I need the ring that finishes and clamps the lidar on our washing drone's roof. The lidar hangs under the roof and its round neck, 46 mm across, comes up through it. Take the roof's top face as zero and the neck's axis as centre. The lidar has four M3 threads on a 57 mm circle, at 45° to the drone's axes; they start 3.4 mm below zero and are 8 mm deep. The screws pass the roof and must bear on your ring.

The lidar's window begins 6.8 mm above zero, and nothing may stand in front of it. A 10 mm range sensor sits 46 mm behind the centre. The lidar weighs 190 g, so a 3 g landing pulls with about 6 N. Spray falls on the ring all day and should run off. We need 50 a year.

The load is tiny, so the view and the screws settle the shape. I print it in PA12, because 50 rings a year don't justify a mould.

The bore is 46.4 mm, which clears the neck by 0.2 all round. The top lies at 6 mm, 0.8 below the window. From there the ring falls away to a thin edge 70 mm across, so water runs outward and the lidar can look down past it. The edge stays 6 mm clear of the range sensor.

Four 3.4 mm holes take the screws. Their heads sit in 6.2 mm pockets on a floor 2 mm thick, so an M3 x 10 reaches 4.6 mm into the lidar's thread and can't bottom. Between pocket and bore 2.2 mm of wall remains.

Each pocket drains through a slot 3 mm wide, level with its floor. The slot runs straight outward and leaves the slope 2 mm beyond the pocket. Without it the pocket's outer rim would stand 1.2 mm above the floor, and spray would collect to that depth round the screw head.

CAD program (CadQuery, mm):

```python
"""Lidar collar."""

import cadquery as cq

CLEAR = {2: 2.2, 2.2: 2.6, 2.9: 3.4, 3: 3.4, 4: 4.5, 5: 5.5, 6: 6.6}
LIDAR_NECK = 46
LIDAR_SCREW_R = 28.5
LIDAR_COLLAR_D = 70
LIDAR_COLLAR_H = 6


def about_z(profile):
    """The section revolved about z, from (diameter, z)."""
    points = [(d / 2, z) for d, z in profile]
    return cq.Workplane("XZ").polyline(points).close().revolve(360, (0, 0, 0), (0, 1, 0))


collar = (
    about_z([
        (LIDAR_NECK + 0.4, 0),
        (LIDAR_COLLAR_D, 0),
        (LIDAR_COLLAR_D - 1, 1.5),
        (57, LIDAR_COLLAR_H - 1),
        (50, LIDAR_COLLAR_H),
        (LIDAR_NECK + 0.4, LIDAR_COLLAR_H),
    ])
    # The shoulder, 57 across
    .edges(cq.selectors.RadiusNthSelector(2))
    .fillet(4)
)

collar = (
    collar.copyWorkplane(cq.Workplane("XY", origin=(0, 0, LIDAR_COLLAR_H)))
    .polarArray(LIDAR_SCREW_R, 45, 360, 4)
    .cboreHole(CLEAR[3], 6.2, LIDAR_COLLAR_H - 2)
    # A slot drains each pocket outward, level with its floor
    .polarArray(LIDAR_SCREW_R, 45, 360, 4)
    .rect(10, 3, centered=(False, True))
    .cutBlind(-(LIDAR_COLLAR_H - 2))
)

result = collar
```
